One axle runs across the nose of a toy tank and carries the free-turning front wheel of each track; both wheels have 4.2 mm bores, and their outer hub faces lie 82.6 mm from the hull's middle plane when their inner ones stand 0.3 mm clear of the hull's bosses. Two spring-loaded eyes, also 4.2 mm in bore and 39.8 mm from that plane, push the axle forward with 23 N each, against track pull that acts 66.5 mm out, while it slides up to 5 mm in hull slots 4.1 mm wide. It has to go in from one side through wheels and eyes, keep both wheels on with slight end play, and come out again for repair, in a damp and dusty place; 50,000 a year.

The slots and bores set a 4 mm shank. Each wheel pulls back with 23 N, 26.7 mm outside the eye that pushes it, so the axle bends under 23 × 26.7 = 614 N mm, about 98 MPa. Steel C10C takes that easily, and nickel plate keeps it from rusting in the slots.

To go in from one side it has a head at one end only, 6.6 mm across and 1.3 high, which can be cold-headed. At the other end a groove of 3.2 mm diameter takes a standard snap-on clip that comes off again. The groove is beyond the wheel, where nothing bends the axle, so the smaller section costs no strength.

From the head's underside to the clip is 165.6 mm. The wheels' outer faces are 165.2 apart, which leaves 0.4 mm. Each wheel can also slide in by 0.3 mm to its boss, so the play is 1 mm in all. The axle itself is free to slide endwise, so one wheel can have the whole of it while the other stands against its boss. The whole shank is 168 mm, so 1.75 mm of steel stands behind the groove, and its tip is tapered for threading through.

CAD program (CadQuery, mm):

```python
"""Idler axle."""

import cadquery as cq

TRACK_X = 66.5
HEAD_SEAT = 16.1
SHAFT_D = 4
HEAD_D = 6.6
HEAD_H = 1.3
AXLE_PLAY = 0.2
AXLE_HEAD_X = TRACK_X + HEAD_SEAT + AXLE_PLAY
IDLER_AXLE_L = 168
IDLER_CLIP = (3.2, 7, 0.6)
IDLER_GROOVE = (-2 * AXLE_HEAD_X - IDLER_CLIP[2] - 0.05, -2 * AXLE_HEAD_X)  # along the axle, from under its head


def headed_profile(d, length):
    return [(0, -length), (d / 2 - 0.4, -length), (d / 2, -length + 0.7), (d / 2, 0), (HEAD_D / 2, 0), (HEAD_D / 2, HEAD_H - 0.4), (HEAD_D / 2 - 0.5, HEAD_H), (0, HEAD_H)]


groove = (
    cq.Workplane("XY", origin=(0, 0, IDLER_GROOVE[0]))
    .circle(SHAFT_D)
    .circle(IDLER_CLIP[0] / 2)
    .extrude(IDLER_GROOVE[1] - IDLER_GROOVE[0])
)

axle = (
    cq.Workplane("XZ")
    .polyline(headed_profile(SHAFT_D, IDLER_AXLE_L))
    .close()
    .revolve(360, (0, 0, 0), (0, 1, 0))
    .cut(groove)
)

result = axle
```
